Below the lower tray of a waiter robot, supports and cables run back into the body. They need a housing, which also has to keep the body's front panel from being pulled off. Datum: tray carrier's underside, at two M4 studs 200 mm apart; sizes in mm.

- The studs point down and are the only fixing.
- The panel's curved face lies, on the centre line, about 217 behind them at the carrier and 163 behind at 82 below it. Near the sides it is 12 to 17 further back. The panel comes off forwards first, then down.
- Two supports, 20 square, lie under the carrier, 60 either side of centre. Their M4 nuts, 132 behind the studs, must stay within reach of a socket from below.
- Sensor cables run forward along the centre and come out ahead of the housing.
- Feet, bags and cleaning cloths knock it.
- 150 a year.

Blocking the panel's first movement is enough to lock it, so the housing's lower end stands right in front of the panel, 82 mm below the carrier. From there a floor slopes up at 28.5 degrees to the carrier's underside, which makes a wedge with no ledge for a bag to catch.

It is laser cut from 1.5 mm 5052 aluminium and bent three times. Two cheeks turn up along the sides, 258 mm apart over all, to meet the carrier. They stiffen the thin floor and follow the panel's slope at the back. Two tabs at the front, one either side of the cable slot, lie flat on the carrier and take a stud each through 5 mm holes.

Two 20 mm holes in the slope sit straight under the support nuts. An 18 mm wide slot across the front bend lets the cables out. Powder coat stands up to the cloths.

The part in build123d (millimetres):

```python
"""Tray wedge, built with its slope lying flat: the slope's underside is Z = 0, and X runs back down the slope.

The origin is on the centre line at the front bend, 15 behind the studs and 1.5 below the carrier's underside.
In place, the part is turned 28.5 degrees about Y, rear end down. The constants are the robot's: X runs back, Z is the height above the floor.
"""

import math
from build123d import *

SIDES = (-1, 1)
CARRIER_Z = 647
WEDGE_TOP, WEDGE_FOOT, WEDGE_Y, WEDGE_T, WEDGE_BACK = (-345, CARRIER_Z), (-194, 565), 129, 1.5, -138
WEDGE_STUDS = [(-360, s * 100) for s in SIDES]
SPINE_Y = 60
STAY_STUD_X = -228


def outline(corners):
    """A face bounded by straights and tangent arcs, from corners (u, v, radius)."""
    points, turns = [Vector(*c[:2]) for c in corners], []
    for k, p in enumerate(points):
        a, b = (points[k - 1] - p).normalized(), (points[(k + 1) % len(points)] - p).normalized()
        r, half = (*corners[k], 0)[2], math.radians(a.get_angle(b)) / 2
        turns.append((p + a * r / math.tan(half), p + (a + b).normalized() * (r / math.sin(half) - r), p + b * r / math.tan(half)) if r else (p, p, p))
    edges = []
    for k, turn in enumerate(turns):
        assert (turn[0] - turns[k - 1][2]).dot(points[k] - points[k - 1]) > 0, f"no room for the radius at {corners[k]}"
        edges.append(Edge.make_line(turns[k - 1][2], turn[0]))
        if turn[0] != turn[2]:
            edges.append(Edge.make_three_point_arc(*turn))
    return upward(edges)


def upward(edges):
    face = Face(Wire(edges))
    return face if face.normal_at().Z > 0 else -face


def both(half, axis=0):
    """The corners of a symmetric outline from one half."""
    return half + [((-c[0], *c[1:]) if axis == 0 else (c[0], -c[1], *c[2:])) for c in reversed(half)]


def window(u0, v0, u1, v1, r=0):
    return outline([(u0, v0, r), (u1, v0, r), (u1, v1, r), (u0, v1, r)])


K_FACTOR = 0.38


def allowance(t, angle=90):
    return math.radians(abs(angle)) * (1 + K_FACTOR) * t


def setback(t, angle=90):
    """From the corner of the underside's two planes back to the start of the radius."""
    return (2 if angle > 0 else 1) * t * math.tan(math.radians(abs(angle)) / 2)


def bend_at(corner, t, angle=90):
    return corner - setback(t, angle) + allowance(t, angle) / 2


def unrolled(corner, leg, t, angle=90):
    """Where a point of a flange, leg from the corner, lies in the blank."""
    return corner + leg - 2 * setback(t, angle) + allowance(t, angle)


def pierced(face, holes=(), windows=()):
    """A flat sketch with round holes, as (diameter, places), and windows."""
    with BuildSketch() as flat:
        add(face)
        for d, places in holes:
            with Locations(*places):
                Circle(d / 2, mode=Mode.SUBTRACT)
        for opening in windows:
            add(opening, mode=Mode.SUBTRACT)
    return flat.sketch


def bent(plate, t, heading, middle, angle):
    way = Vector(1, 0, 0).rotate(Axis.Z, heading)
    start, length = middle - allowance(t, angle) / 2, allowance(t, angle)
    stays, flange = plate.split(Plane(way * start, z_dir=-way)), plate.split(Plane(way * (start + length), z_dir=way))
    stays, flange = (Compound(list(s)) if isinstance(s, list) else s for s in (stays, flange))
    axis = Axis(way * start + Vector(0, 0, 2 * t if angle > 0 else -t), way.cross(Vector(0, 0, angle)))
    cuts = [f for f in stays.faces() if f.geom_type == GeomType.PLANE and f.normal_at().dot(way) > 0.9999 and abs(f.center().dot(way) - start) < 1e-4]
    return [*stays.solids(), *(Solid.revolve(f, abs(angle), axis) for f in cuts), *flange.translate(-way * length).rotate(axis, abs(angle)).solids()]


def sheet(flat, t, bends=(), holes=()):
    with BuildPart() as part:
        extrude(flat, amount=t, dir=(0, 0, 1))
        for x, y, d, _ in holes:
            with Locations((x, y, t)):
                Hole(d / 2)
        for bend in bends:
            base, *rest = bent(part.part, t, *bend)
            add(base.fuse(*rest), mode=Mode.REPLACE)
    return part.part


STAY_STUDS = [(STAY_STUD_X, s * SPINE_Y) for s in SIDES]
WEDGE_ANGLE = math.degrees(math.atan2(WEDGE_TOP[1] - WEDGE_FOOT[1], WEDGE_FOOT[0] - WEDGE_TOP[0]))
WEDGE_PLACE = Location((WEDGE_TOP[0], 0, CARRIER_Z - WEDGE_T), (0, WEDGE_ANGLE, 0))


def tray_wedge_blank():
    t, slope = WEDGE_T, math.dist(WEDGE_TOP, WEDGE_FOOT)
    def cheek(x, z, r):
        p = Plane(WEDGE_PLACE).to_local_coords(Vector(x, 0, z))
        return p.X, unrolled(WEDGE_Y, p.Z, t), r
    nose = cheek(WEDGE_TOP[0] + 14, CARRIER_Z - 0.5, 1)
    half = [(-unrolled(0, 24, t, -WEDGE_ANGLE), WEDGE_Y - 5, 4), (nose[0], WEDGE_Y - 5, 0.8), nose, cheek(WEDGE_BACK, CARRIER_Z - 0.5, 2), (slope, WEDGE_Y + 5, 0), (slope, WEDGE_Y - 6, 0), (slope - 12, 60, 100)]
    bends = [(90, bend_at(WEDGE_Y, t), 90), (270, bend_at(WEDGE_Y, t), 90), (180, bend_at(0, t, -WEDGE_ANGLE), -WEDGE_ANGLE)]
    studs = [(-unrolled(0, WEDGE_TOP[0] - x, t, -WEDGE_ANGLE), y) for x, y in WEDGE_STUDS]
    return pierced(outline(both(half, 1)), [(5, studs), (20, [((x - WEDGE_TOP[0]) / math.cos(math.radians(WEDGE_ANGLE)), y) for x, y in STAY_STUDS])], [window(-40, -9, 24, 9, 5)]), t, bends[::-1]


result = sheet(*tray_wedge_blank())
```
